Belt wheel on the hollow input shaft of a robot's forearm gear. Cables run through the shaft.

Measured from the housing wall behind it, along the shaft:

- Shaft: 30 mm outside, ending at 14 mm, with a flat 0.5 mm deep centred at 4.3 mm.
- Belt: HTD, 3 mm pitch, 6 mm wide, centred at 10 mm.
- The motor's wheel has 30 teeth and a flange on each side of the belt. This wheel must turn at three quarters of its speed.
- Screw heads on the wall leave a free circle of 48 mm.
- Torque 0.45 N m at peak, speed up to 6,000 rpm.
- It must come off the shaft with hand tools.

Needed: 800 a year.

Three quarters of the speed means 40 teeth, so the wheel is 37.4 mm over its teeth. With grooves 1.3 mm deep, 2.4 mm of metal remains round the 30 mm bore. That leaves no room for a sound thread under the teeth.

The fixing therefore goes into a plain hub beside them, 42 mm across and 4.5 mm long. It gives an M3 set screw 6 mm of metal, and the screw bears on the shaft's flat. The load there is small: 0.45 / 0.015 = 30 N.

The hub starts 2 mm from the wall, and the teeth run from 6.5 to 13.5 mm, centred on the belt with 0.5 mm to spare on each side. The hub also serves as a flange. The other side stays open, since the motor's wheel already guides the belt both ways.

6061-T6 is turned and the teeth are milled.

The model, in build123d:

```python
"""J4 pulley. z = 0 is the hub's end face, 2 mm from the housing wall; z points away from the wall."""

import math
from typing import NamedTuple
from build123d import *

LEAD = 0.5
PITCH = {3: 0.5, 4: 0.7, 5: 0.8, 6: 1, 8: 1.25, 10: 1, 12: 1.75, 16: 1.5, 20: 1.5, 22: 1, 25: 1}
CLEAR = {3: 3.4, 4: 4.5, 5: 5.5, 6: 6.6, 8: 9}
COUNTERBORE = {3: 6, 4: 8, 5: 10, 6: 11, 8: 14}
NEAR, FAR, UP, DOWN, BACK, FRONT = (Vector(v) for v in ((0, -1, 0), (0, 1, 0), (0, 0, 1), (0, 0, -1), (1, 0, 0), (-1, 0, 0)))


class Turned(NamedTuple):
    """A round piece along z from start; each step is (diameter, where it ends)."""
    start: float
    outside: list
    inside: list = []
    point: tuple = ()  # a cone on the last step: its length and its smallest diameter


class Pulley(NamedTuple):
    """An HTD pulley from z = 0: a hub as large as the flange, then the teeth."""
    pitch: float
    teeth: int
    cord: float
    groove: tuple  # depth, root radius, flare of the flank, tip radius
    hub: float
    width: float
    flange: float
    bore: float
    screw_z: float
    belt: tuple
    rim: float = 0  # a second flange, beyond the teeth

    @property
    def d(self):
        return round(self.teeth * self.pitch / math.pi - 2 * self.cord, 1)


ARM_PULLEY = Pulley(5, 24, 0.57, (2.2, 1.6, 6, 0.5), 1, 11.5, 43, 14, 5.75, (9, 1.7))  # grooves to ISO 13050, H5M
WRIST_PULLEY = Pulley(3, 24, 0.38, (1.3, 0.9, 15, 0.3), 4.5, 11.5, 26, 8, 2.3, (6, 1.2))  # grooves to ISO 13050, H3M
J4_PULLEY = WRIST_PULLEY._replace(teeth=40, flange=42, bore=30)


def frame(at, way, along=None):
    """A place whose z points along way."""
    return Plane(at, along or (FAR if abs(Vector(way).X) > 0.9 else BACK), way).location


def polar(r, degrees):
    return r * math.cos(math.radians(degrees)), r * math.sin(math.radians(degrees))


def spun(profile, place=Location()):
    """A solid of revolution from (r, z) corners."""
    return Solid.revolve(Face(Wire.make_polygon([(*polar(r, 37), z) for r, z in profile])), 360, Axis.Z).moved(place)


def prism(face, way, length):
    return Solid.extrude(face, way * length)


def flank(turned, inside=False):
    """The (r, z) corners of a turned piece's outside or bore, with a lead-in on every edge that stands out."""
    steps, way = (turned.inside, -1) if inside else (turned.outside, 1)
    points, start = [], turned.start
    for k, (d, end) in enumerate(steps):
        other = turned.outside if inside else turned.inside or [(0, 0)]
        drops = [way * (d - steps[n][0]) / 2 if 0 <= n < len(steps) else abs(d - other[0 if n < 0 else -1][0]) / 4 for n in (k - 1, k + 1)]
        first, last = (0 if not d or drop < 0.5 else 0.3 if min(drop, end - start) < 1.5 else LEAD for drop in drops)
        points += [(d / 2 - way * first, start), (d / 2, start + first)][not first:] + [(d / 2, end - last), (d / 2 - way * last, end)][not last:]
        start = end
    return [*points[:-2], (d / 2, end - turned.point[0]), (turned.point[1] / 2, end)] if turned.point and points else points


def section(turned):
    bore = flank(turned, True) or [(0, turned.start), (0, turned.outside[-1][1])]
    return Face(Wire.make_polygon([(r, 0, z) for r, z in flank(turned) + bore[::-1]]))


class Holes(NamedTuple):
    """Drilled, "tapped", "reamed" or "jig reamed" holes; sunk is the depth of a counterbore for a screw's head, point the drill's angle."""
    points: list
    way: Vector
    d: float
    depth: float
    kind: str = "drilled"
    through: bool = False
    sunk: float = 0
    point: float = 140

    @property
    def drill(self):
        return round(self.d - {"drilled": 0, "tapped": PITCH.get(self.d), "reamed": 0.2, "jig reamed": 0.2}[self.kind], 2)

    @property
    def drilled(self):
        return self.depth + (0.5 if self.through else {"drilled": 0, "tapped": 3 * PITCH.get(self.d, 0), "reamed": 1, "jig reamed": 0}[self.kind])

    @property
    def head(self):
        return COUNTERBORE[next(m for m in CLEAR if CLEAR[m] == self.d)]

    def solids(self):
        r, core, tip = self.d / 2, self.drill / 2, self.drilled + self.drill / 2 * math.tan(math.radians(90 - self.point / 2))
        mouth = [(self.head / 2, 0), (self.head / 2, -self.sunk), (r, -self.sunk)] if self.sunk else [(r, 0)]
        foot = [(r, -self.drilled), (0, -self.drilled)] if self.through else [(r, -self.depth), (core, -self.depth), (core, -self.drilled), (0, -tip)]
        return [spun(list(dict.fromkeys([(0, 0), *mouth, *foot])), frame(p, self.way)) for p in self.points]


class Grooves(NamedTuple):
    """The tooth gaps of a timing pulley: a round root, flared flanks and rounded tips."""
    at: Vector
    way: Vector
    pulley: Pulley
    depth: float

    def flank(self):
        """One side of the gap on x: start, middle and end of the tip's arc, and the start of the root's."""
        (deep, root, flare, tip), r = self.pulley.groove, self.pulley.d / 2
        centre, tip_r = r - deep + root, r - 0.9 * tip
        angle = flare + math.degrees(math.asin((root + tip - centre * math.sin(math.radians(flare))) / tip_r))
        arc = [Vector(polar(tip_r, angle)) + polar(tip, a) for a in (angle, (angle + flare - 90) / 2, flare - 90)]
        return [*arc, Vector(centre, 0) + polar(root, flare + 90)]

    def solids(self):
        left, r = self.flank(), self.pulley.d / 2
        right, outside = [Vector(p.X, -p.Y) for p in left], (r + 2, 0)
        edges = [e for s in (left, right) for e in (Edge.make_line(outside, s[0]), Edge.make_three_point_arc(*s[:3]), Edge.make_line(*s[2:]))]
        gap = prism(Face(Wire([*edges, Edge.make_three_point_arc(left[3], (r - self.pulley.groove[0], 0), right[3])])), DOWN, self.depth)
        return [gap.moved(frame(self.at, self.way) * Rot(0, 0, 360 * k / self.pulley.teeth)) for k in range(self.pulley.teeth)]


def machine(features):
    for feature in features:
        add(feature.solids(), mode=Mode.SUBTRACT)


def set_screw_hole(z, outside, bore, m):
    return Holes([(outside / 2, 0, z)], BACK, m, (outside - bore) / 2 + 0.5, "tapped", True)


MADE_PULLEYS = (ARM_PULLEY, J4_PULLEY, WRIST_PULLEY)
ARM_PULLEY_BLANK, J4_PULLEY_BLANK, WRIST_PULLEY_BLANK = (Turned(0, [(p.flange, p.hub), (p.d, p.width)], [(p.bore, p.width)]) for p in MADE_PULLEYS)
ARM_PULLEY_CUTS, J4_PULLEY_CUTS, WRIST_PULLEY_CUTS = ([set_screw_hole(p.screw_z, p.flange if p.screw_z < p.hub else p.d, p.bore, 3),
                                                       Grooves((0, 0, p.width), UP, p, p.width - p.hub)] for p in MADE_PULLEYS)

with BuildPart() as pulley:
    revolve(section(J4_PULLEY_BLANK), Axis.Z)
    machine(J4_PULLEY_CUTS)

result = pulley.part
```
